A gel analyser moves a hanging gel between stations. This part carries them, about 2 kg (estimate).

- Datum, mm: x=0 middle, y=0 front, z=0 bench.
- Stations stand on z=165 or hang below, centred on y=110. Through it pass a tank, 24x98, at x=-67; a gel holder, 6x76, at x=-110 and -160; a Peltier module, 40x40, at x=97.5; and 300 V leads from 3 mm holes at x=62 and 133, y=154, needing 3 creepage.
- Also through it: two 4 mm sensors at x=62.5 and 132.5, y=110; the Peltier module's leads, out to x=132.5 at y=93 and 127; its M3 clamp screws at x=97.5, y=86 and 134.
- Station screws: bed M4, x=-11.5, 29 and 146, y=66 and 154; tank M4, x=-65, y=40 and 172; reader M4, x=-160, y=58 and 162; dryer 2.9 tapping, x=-110, y=58 and 162; lid bracket M3, x=172, y=75 and 145. M3 threads in the plate: heat sink, x=97.5, y=68 and 152; guide pins, x=-135, y=75 and 145.
- Earth stud: M4, x=-205, y=175, its washer and nuts on top.
- Supports: M6 posts, tops z=162, at x=±160, y=20; wall face y=232, M4 threads at z=177, x=-190, ±55, 203.
- Cover sides slide past at x=±223.5; M4 screws at y=160, z=182.
- Their finger notches, y 50–74, reach z=184: fingertips need 8 depth, but no way in.
- Hood switch: seat x=212.5, y 109–135, z 203–239, M3 screws.
- Hood's rubber stop, 3 thick: front y=1.5.
- Hood's window, down to z=189: on the right its inner face slants from x=178.1, y=4.5 to x=220.5, y=46.9.
- Drips: 5% acetic acid, bleach.
- 150 yearly.

Nearly everything here is a hole or an upright face, so one sheet is laser cut and bent. Aluminium 5052-H32 bends well, and at 3 mm it gives an M3 thread six turns. Epoxy powder coat keeps acid and bleach off it. A 10 mm circle round the earth stud's hole is masked on top, so that the stud bonds to bare metal.

All flanges turn up from the plate. The rear one screws to the wall, and the front one stands at y=4.5 to back the rubber stop. Two at x=±223 clear the sliding cover by 0.5 mm and hold its clinch nuts.

Behind the finger notches, guards stand at x=±215.5. That leaves 8 mm for a fingertip, and their tops at z=198 are 14 mm above the notches. The right guard rises to z=239 at its rear to carry the switch.

The guards start at y=45. From y=42, the right guard's front corner would stand only 0.1 mm from the hood's window, less than the tolerance of a bend, so the shutting hood could strike it. Starting at 45 leaves 2.2 mm, and they still begin 5 mm ahead of the notches.

The tank's opening is 26 x 100 mm, 1 mm clear all round. The holder's slots are 14 mm wide, 4 mm clear of each face. Holes of 9 mm keep the metal 3 mm from the holes of the 300 V leads.

The part in CadQuery (millimetres):

```python
"""Deck."""

import math
import cadquery as cq

HALF, CHAMFER = 225, 45
FRONT = HALF - CHAMFER
FOOT_X = 160
FOOT_Y = (20, 335)
SKIN, PLATE = 1.5, 3  # steel covers, aluminium chassis
INNER = HALF - SKIN
DECK_Z = 165
WALL_Y = 232
FLANGE = 23
UNDER_Z = DECK_Z - PLATE
LINE_Y = 110  # the middle of all stations
BUMPER_H = 3
GUARD_X, GUARD_Y, GUARD_TOP = INNER - 8, (45, 135), 198  # behind the finger notches, clear of the hood's window: room for a fingertip, and no way past
SIDE_X = INNER - 0.5
SIDE_Y = (150, WALL_Y - 10)
BEND = 2 * PLATE  # outer radius
CLINCH_D = 5.4
REED = (26, 36, 13)
REED_Y = 109
REED_Z = 221
GEL_X = (16, 95)
RIDGE_X = (20, 91)
READER_X = -160
DRYER_X = -110
TANK_X = -68
NEST_X = 42
LID_X = 172
COLD_X = NEST_X + sum(GEL_X) / 2
PELTIER = 40
SENSOR_X = 35
CONTACT_Y = 44
TANK_GAP = 14
TANK_W = 82
TANK_WALL = 8
TANK_COVER = 4
TANK_BACK = 6
TANK_ROOM = 1
READER_SLOT = (11, 80)
SIDES = (-1, 1)


def mirrored(outline):
    """An outline's right half, and its left half after it."""
    return outline + [(-x, y) for x, y in outline[::-1]]


def flange(x, y, out, length, height):
    """A wall with its bend, centred on (x, y) along the deck's edge, with its outer face towards out."""
    inner, s = BEND - PLATE, math.sqrt(0.5)
    plane = cq.Plane(origin=(x, y, UNDER_Z), xDir=out, normal=cq.Vector(*out).cross(cq.Vector(0, 0, 1)))
    return (
        cq.Workplane(plane)
        .moveTo(-BEND, 0)
        .threePointArc((-BEND + BEND * s, BEND - BEND * s), (0, BEND))
        .lineTo(0, height)
        .lineTo(-PLATE, height)
        .lineTo(-PLATE, BEND)
        .threePointArc((-BEND + inner * s, BEND - inner * s), (-BEND, PLATE))
        .close()
        .extrude(length / 2, both=True)
    )


lip, (front, rear), high = SKIN + BUMPER_H, GUARD_Y, REED_Z + REED[1] / 2

# The flat sheet, with reliefs at the ends of the bends
outline = mirrored([
    (FRONT - 2, lip + BEND),
    (FRONT - 2, lip),
    (GUARD_X - BEND, front - BEND),
    (GUARD_X - BEND, rear + 6),
    (SIDE_X, rear + 6),
    (SIDE_X, SIDE_Y[0] - BEND),
    (SIDE_X - BEND, SIDE_Y[0] - BEND),
    (SIDE_X - BEND, WALL_Y - BEND),
])
deck = cq.Workplane("XY", origin=(0, 0, UNDER_Z)).polyline(outline).close().extrude(PLATE)

# Folded walls
deck = deck.union(flange(0, lip, (0, -1, 0), 2 * (FRONT - 8), FLANGE))
deck = deck.union(flange(0, WALL_Y, (0, 1, 0), 2 * (INNER - 10), FLANGE))
for s in SIDES:
    deck = deck.union(flange(s * SIDE_X, sum(SIDE_Y) / 2, (s, 0, 0), SIDE_Y[1] - SIDE_Y[0], GUARD_TOP - UNDER_Z))
    deck = deck.union(flange(s * GUARD_X, (front + rear) / 2, (s, 0, 0), rear - front, GUARD_TOP - UNDER_Z))
deck = deck.union(
    cq.Workplane("XY", origin=(GUARD_X - PLATE, REED_Y, GUARD_TOP))
    .box(PLATE, rear - REED_Y, high - GUARD_TOP, centered=False)
)  # carries the hood switch

# Openings of the stations: length, width, corner radius, x, y
station = cq.Workplane("XY", origin=(0, LINE_Y, UNDER_Z))
openings = [
    (PELTIER + 1, PELTIER + 1, 0, COLD_X, 0),
    *[(24, 4, 1.5, COLD_X + 28, s * 17) for s in SIDES],
    *[(7, 12, 0, COLD_X, s * 22) for s in SIDES],
    (TANK_COVER + TANK_GAP + TANK_BACK + 2 * TANK_ROOM, TANK_W + 2 * (TANK_WALL + TANK_ROOM), 0, TANK_X + (TANK_BACK - TANK_COVER) / 2, 0),
    (TANK_GAP, TANK_W, 3, DRYER_X, 0),
    (READER_SLOT[0] + 3, READER_SLOT[1], 3, READER_X, 0),
]
for length, width, r, x, y in openings:
    opening = station.pushPoints([(x, y)]).rect(length, width).extrude(PLATE)
    if r:
        opening = opening.edges("|Z").fillet(r)
    deck = deck.cut(opening)

# Holes in the sheet, from the middle of the stations
CONTACTS = [(NEST_X + x, CONTACT_Y) for x in RIDGE_X]
SENSORS = [(COLD_X + s * SENSOR_X, 0) for s in SIDES]
GUIDE_PINS = [((READER_X + DRYER_X) / 2, s * 35) for s in SIDES]
POST_SCREWS = [(s * FOOT_X, FOOT_Y[0] - LINE_Y) for s in SIDES]
EARTH = (-205, 175 - LINE_Y)
BED_SCREWS = [(x, s * 44) for x in (29, 146, -11.5) for s in SIDES]
SINK_SCREWS = [(COLD_X, s * 42) for s in SIDES]
TANK_SCREWS = [(TANK_X + TANK_BACK / 2, y) for y in (-70, 62)]
DUCT_SCREWS = [(DRYER_X, s * 52) for s in SIDES]
READER_SCREWS = [(READER_X, s * 52) for s in SIDES]
BRACKET_SCREWS = [(LID_X, y) for y in (-35, 35)]
for d, places in (
    (9, CONTACTS + SENSORS),
    (6.6, POST_SCREWS),
    (4.5, BED_SCREWS + TANK_SCREWS + READER_SCREWS + [EARTH]),
    (3.4, DUCT_SCREWS + BRACKET_SCREWS),
    (3, SINK_SCREWS + GUIDE_PINS),
):
    deck = deck.cut(station.pushPoints(places).circle(d / 2).extrude(PLATE))

# Holes in the walls
DECK_SCREWS = [(x, 177) for x in (-190, -55, 55, 203)]
REED_SCREWS = [(REED_Y + 19, REED_Z + s * 11) for s in SIDES]
deck = deck.cut(
    cq.Workplane("XZ", origin=(0, WALL_Y, 0)).pushPoints(DECK_SCREWS).circle(4.5 / 2).extrude(PLATE)
)
deck = deck.cut(
    cq.Workplane("YZ", origin=(-SIDE_X, 0, 0)).pushPoints([(160, 182)]).circle(CLINCH_D / 2).extrude(2 * SIDE_X)
)
deck = deck.cut(
    cq.Workplane("YZ", origin=(GUARD_X - PLATE, 0, 0)).pushPoints(REED_SCREWS).circle(3 / 2).extrude(PLATE)
)

result = deck
```
